This is the main swinging arm of the left suspension. Datum is its pivot, x forward, z up, depth measured outward from the arm's inner face, which runs 31 mm off the body.

The pivot shaft ends in a flange 38 mm in diameter and 8 mm thick, which lies from depth 0 to 8. It has M4 threads at z = -14, 0 and 14 and 3.03 mm dowel holes at x = ±15. In front a block spans x = 112.5 to 147.5, with its outer face at depth 10 and M4 threads at (120, -28) and (140, -28). Behind, a wheel carrier laps on at depth 7 from x = -206 to -299, with screw holes at (-216, -33) and (-288, -44).

Stay above z = -75, where a wheel swings up. At its stop the arm carries 31 N m about the pivot. Loose soil, people handle it, and the rover's mass is tight. Two a year.

Two a year do not pay for a casting pattern or a forging die, so the arm is laser-cut from 15.88 mm 6061 plate and milled from both sides.

The plate's thickness comes from the pivot: the flange sinks 8 mm into the inner face and the screw heads 4 mm into the outer one, with 3.9 mm left between. Two 3 mm dowels, pressed into the arm, take the torque beside the screws.

At the front the inner 10 mm are milled away for the block, which leaves a 5.9 mm lap with countersunk holes. At the tail a 7 mm tongue stays on the inside, tapped M4 for the wheel carrier.

Both arms are pocketed 10 mm deep from outside. A web of 5.9 mm remains, with rims 3.5 mm wide where they work in bending. The 31 N m then give about 14 MPa at the pivot. The shop breaks the edges that hands meet.

The model, in CadQuery:

```python
"""Left rocker, about its pivot: x forward, y up (the brief's z), z inward, so that a depth d lies at z = -d. It is drawn as the right rocker, with z outward, and then mirrored."""

import cadquery as cq

T159 = 15.88
CLEAR = {3: 3.4, 4: 4.5, 5: 5.5, 6: 6.6}  # clearance holes
LEAD = 0.5  # chamfer at the mouth of a seat
HEAD_SINK = 2.24  # ISO 10642 head, in screw diameters
TIGHT = 0.03
ROCKER_DOWEL = 3
PIVOT_X = -518
PIVOT_Z = 268
BOGIE_X = -388
BOGIE_Z = 173
DROP_X = BOGIE_X - PIVOT_X
DROP_W = 35
DROP_SCREW_X = 10
DROP_SCREW_Z = 67
LAP_IN, TAIL_LAP = 10, 7  # lap faces, from the rocker's inner face
ROCKER_FRONT = [(DROP_X - DROP_W / 2, -40), (DROP_X - DROP_W / 2, -9), (23, 21), (23, -22)]
ROCKER_REAR = [(-23, 21), (-206, -16), (-206, -46), (-64, -22), (-23, -22)]
ROCKER_TAIL = [(-206, -16), (-299, -35), (-299, -55), (-206, -46)]
BLOCK_SCREWS = [(-216, -33), (-288, -44)]
WEB_RIM, POCKET_DEPTH, POCKET_R = 3.5, 10, 3.5
STUB_FLANGE = 38
STUB_FLANGE_T = 8
STUB_SCREW = 14
STUB_DOWEL = 15


def pocket(corners, rim, radius):
    """A pocket's solid: a polygon drawn in by rim, with round corners."""
    return (
        cq.Workplane("XY", origin=(0, 0, T159 - POCKET_DEPTH))
        .polyline(corners)
        .close()
        .offset2D(-rim, "intersection")
        .extrude(POCKET_DEPTH)
        .edges("|Z")
        .fillet(radius)
    )


STUB_SCREWS = [(0, k * STUB_SCREW) for k in (-1, 0, 1)]
STUB_DOWELS = [(-STUB_DOWEL, 0), (STUB_DOWEL, 0)]
DROP_SCREWS = [(DROP_X + s * DROP_SCREW_X, BOGIE_Z + DROP_SCREW_Z - PIVOT_Z) for s in (-1, 1)]


def make_right_rocker():
    front, lap = DROP_X + DROP_W / 2, ROCKER_FRONT[0][0]
    corners = [
        (front, -40),
        (front, -18),
        *ROCKER_FRONT[1:3],
        ROCKER_REAR[0],
        *ROCKER_TAIL,
        ROCKER_REAR[3],
        ROCKER_FRONT[3],
        ROCKER_FRONT[0],
    ]
    rocker = cq.Workplane("XY").polyline(corners).close().extrude(T159)

    # round the two ends, and the underside beside the pivot
    rocker = rocker.edges("|Z and (<X or >X)").fillet(1)
    (x0, y0), (x1, y1) = ROCKER_REAR[3], ROCKER_FRONT[3]
    underside = cq.selectors.BoxSelector((x0 - 1, y0 - 1, -1), (x1 + 1, y1 + 1, T159 + 1))
    rocker = rocker.edges("|Z").edges(underside).fillet(30)

    for arm in (ROCKER_FRONT, ROCKER_REAR):
        rocker = rocker.cut(pocket(arm, WEB_RIM, POCKET_R))

    # laps for the drop and the tail block
    rocker = rocker.cut(
        cq.Workplane("XY", origin=(lap, -60, 0)).box(front + 5 - lap, 70, LAP_IN, centered=False)
    )
    rocker = rocker.cut(
        cq.Workplane("XY", origin=(-310, -70, TAIL_LAP)).box(ROCKER_TAIL[0][0] + 310, 80, T159, centered=False)
    )

    # seat of the stub's flange
    r = STUB_FLANGE / 2 + 1
    rocker = (
        rocker.cut(cq.Workplane("XY").circle(STUB_FLANGE / 2).extrude(STUB_FLANGE_T))
        .edges(cq.selectors.BoxSelector((-r, -r, -0.1), (r, r, 0.1), boundingbox=True))
        .chamfer(LEAD)
    )

    # holes from the outer face
    outer = cq.Workplane("XY", origin=(0, 0, T159))
    rocker = rocker.copyWorkplane(outer).pushPoints(STUB_SCREWS).cboreHole(CLEAR[4], 7.5, 4)
    rocker = rocker.copyWorkplane(outer).pushPoints(STUB_DOWELS).hole(ROCKER_DOWEL - TIGHT)
    rocker = rocker.copyWorkplane(outer).pushPoints(DROP_SCREWS).cskHole(CLEAR[4], HEAD_SINK * 4, 90)
    rocker = rocker.copyWorkplane(outer).pushPoints(BLOCK_SCREWS).hole(4)
    return rocker


right = make_right_rocker()

result = right.mirror("XY")
```
